- Sloping bottom panel of a V-shaped water vessel that rides on a balance. Every gram must be counterweighted.
- Datum: middle of the vessel floor's upper face; x outward, z up.
- Floor: 104 × 104 × 3 acrylic, its edge at x = 52.
- Front and back faces: 3 thick and 70 apart, standing on this panel. Their lower edges rise at 25° from (52, 0) to x = 204, where they end upright.
- Water: up to 68 deep at the floor.
- All joints must be watertight, and the vessel clear.
- Room front to back: 110.
- Six a year, as each vessel has two.

Weight argues for thin sheet, and the water allows it. At 68 mm the pressure is 0.67 kPa. Across the 70 mm between the faces, 3 mm acrylic sees pb²/8 divided by t²/6, or 0.27 MPa.

The panel is a plain strip, sawn from extruded acrylic sheet: 104 wide and 152 / cos 25° = 167.7 long, about 62 g. Both ends are bevelled by 25°, so they stand upright once it is in place. The lower one then lies flat against the floor's edge for its cement joint, and the upper one is flush with the faces' ends.

The faces measure 76 over their outsides, so 14 mm of panel stands out beyond each. It costs some grams, but the strip has the floor's width, the faces needn't be placed at an edge, and cement can be run along the joint from outside.

The model, in CadQuery:

```python
"""Vessel slope, drawn lying flat. Both ends are bevelled, so that they stand upright when it is in place.

The origin is the middle of the lower end's upper edge. In place that point is at x = 52, z = 0 from the brief's datum, and the panel rises outward at 25 degrees.
"""

import math
import cadquery as cq

PEDESTAL = 104
SHEET = 3
SLOPE = 25
SLOPE_RUN = 152
SLOPE_TAN = math.tan(math.radians(SLOPE))
SLOPE_L = SLOPE_RUN / math.cos(math.radians(SLOPE))

lean = SHEET * SLOPE_TAN
slope = (
    cq.Workplane("XZ")
    .polyline([(0, 0), (-lean, -SHEET), (SLOPE_L - lean, -SHEET), (SLOPE_L, 0)])
    .close()
    .extrude(PEDESTAL / 2, both=True)
)

result = slope
```
